A quadcopter's body is closed from above by this plate, which also carries the battery deck. Sizes are in mm from the body's centre, nose toward -y.

- Arm clamps stand under it on the four diagonals, at radius 123.5 and 169.5. Each has M3 screws on the arm's line and 17.5 to both sides.
- Each arm lifts 50 N at radius 335; a 3 mm floor plate, 31 below, shares the bending.
- Posts from below take M3 screws at (±68.5, 0), (±28, -90) and (±40, 91).
- Deck posts stand at (±72, ±21) and (±72, ±78). They carry 3.8 kg of packs at 3 g.
- Press nuts, shank 4.2, go in at (±20, -89), (±28, 90.5) and (±93.5, ±29).
- A 60 square controller in the middle, 7 below, must be reached from above.
- A tie holds a 22.9 wide bundle of leads under the plate at y 90.5.

2,000 a year; keep it light and cheap.

The plate works mostly in its own plane, though it also bends between an arm's clamps. With the floor plate's middle 34 below, each arm pushes on it with 50 x 211.5/34 = 311 N, and the packs add 3.8 x 29.4/8 = 14 N at each deck post. Phenolic laminate, 3 mm thick and routed from sheet, carries that at the least cost.

The outline is a 196 square with four lobes, 46 wide, that cover the clamps out to radius 176. Since loads run between rows of screws, most of the rest is cut away. A 78 square window opens over the controller, and smaller ones surround it with webs of at least 6 mm between them.

Two slots, 26.1 apart, let the tie pass on both sides of the leads. Press nuts sit in tight 4.1 holes. Those at x ±93.5 have only 2.4 mm of laminate outside them, the plate's weakest edge.

The model, in CadQuery:

```python
"""Upper plate."""

import math
import cadquery as cq

SIDES = (1, -1)
M3_CLEAR = 3.2
ARM_ANGLES = {"front left": -45, "rear left": 45, "rear right": 135, "front right": 225}
PLATE = 3
CLAMP_PITCH, CLAMP_SCREWS = 46, 35
ROOT_RADIUS = 146.5
BODY_HALF, BODY_BLEND = 98, 25
LOBE_WIDE, LOBE_END, CORNER = 46, 176, 5
LOBE_WINDOW, WINDOW_CORNER = (32, 24), 3
SMALL_WINDOW, SMALL_WINDOW_AT = (15, 18), (57, 81)
UPPER_WINDOWS = [(0, 0, 78, 78), (53.5, 0, 17, 26), (-53.5, 0, 17, 26), (0, 64, 84, 38), (0, -58, 84, 26), (65, 47, 32, 36), (-65, 47, 32, 36), (65, -47, 32, 36), (-65, -47, 32, 36)]
LUG_SCREWS = [(sx * 93.5, sy * 29) for sx in SIDES for sy in SIDES]
DECK_POSTS = [(sx * 72, sy * y) for sx in SIDES for sy in SIDES for y in (78, 21)]
NOSE_Y = -140
NOSE_BOLTS, NOSE_NUTS = [(s * 28, 50) for s in SIDES], [(s * 20, 51) for s in SIDES]
TAIL_POSTS = [(s * 40, 91) for s in SIDES]
SIDE_POSTS = [(s * 68.5, 0) for s in SIDES]
BODY_POSTS = SIDE_POSTS + [(x, NOSE_Y + y) for x, y in NOSE_BOLTS] + TAIL_POSTS
CLINCH_HOLE = 4.1
PACK_PADS = {"plus": (2.9, 0), "minus": (8.7, 28)}  # a pair of each, to both sides of the middle
TIE_SLOT = (3.2, 6.5)
PACK_LEAD_D = 5.5
LEAD_TIE_Y, LEAD_BUNDLE = 90.5, 2 * PACK_PADS["minus"][0] + PACK_LEAD_D
KEEPER_SCREWS = [(s * 28, LEAD_TIE_Y) for s in SIDES]


def turned(points, angle):
    c, s = math.cos(math.radians(angle)), math.sin(math.radians(angle))
    return [(x * c - y * s, x * s + y * c) for x, y in points]


def on_arms(points):
    return [p for angle in ARM_ANGLES.values() for p in turned(points, angle)]


CLAMP_HOLES = [(sx * CLAMP_PITCH / 2, sy * CLAMP_SCREWS / 2) for sx in SIDES for sy in SIDES]
KEY_HOLES = [(s * CLAMP_PITCH / 2, 0) for s in SIDES]


def outward(points, radius):
    return [(radius + x, y) for x, y in points]


def rounded_plate(wide, long, corner):
    return cq.Workplane("XY").rect(wide, long).extrude(PLATE).edges("|Z").fillet(corner)


def centre_plate():
    """The square body with its four lobes and their windows."""
    body = cq.Workplane("XY").rect(2 * BODY_HALF, 2 * BODY_HALF).extrude(PLATE)
    lobe = rounded_plate(2 * LOBE_END, LOBE_WIDE, CORNER)
    for angle in (45, -45):
        body = body.union(lobe.rotate((0, 0, 0), (0, 0, 1), angle))
    body = (
        body.edges("|Z")
        .filter(lambda e: abs(max(abs(e.Center().x), abs(e.Center().y)) - BODY_HALF) < 0.01)
        .fillet(BODY_BLEND)
    )
    window = rounded_plate(*LOBE_WINDOW, WINDOW_CORNER).translate((ROOT_RADIUS, 0, 0))
    for angle in ARM_ANGLES.values():
        body = body.cut(window.rotate((0, 0, 0), (0, 0, 1), angle))
    return body


plate = centre_plate()
for x, y, wide, long in UPPER_WINDOWS:
    plate = plate.cut(rounded_plate(wide, long, CORNER).translate((x, y, 0)))
for sx in SIDES:
    for sy in SIDES:
        window = rounded_plate(*SMALL_WINDOW, WINDOW_CORNER)
        plate = plate.cut(window.translate((sx * SMALL_WINDOW_AT[0], sy * SMALL_WINDOW_AT[1], 0)))
plate = plate.cut(
    cq.Workplane("XY")
    .pushPoints([(s * (LEAD_BUNDLE + TIE_SLOT[0]) / 2, LEAD_TIE_Y) for s in SIDES])
    .slot2D(TIE_SLOT[1], TIE_SLOT[0], 90)
    .extrude(PLATE)
)
plate = (
    plate.faces(">Z")
    .workplane(origin=(0, 0, PLATE))
    .pushPoints(on_arms(outward(CLAMP_HOLES + KEY_HOLES, ROOT_RADIUS)) + BODY_POSTS + DECK_POSTS)
    .hole(M3_CLEAR)
)
plate = (
    plate.faces(">Z")
    .workplane(origin=(0, 0, PLATE))
    .pushPoints([(x, NOSE_Y + y) for x, y in NOSE_NUTS] + KEEPER_SCREWS + LUG_SCREWS)
    .hole(CLINCH_HOLE)
)

result = plate
```
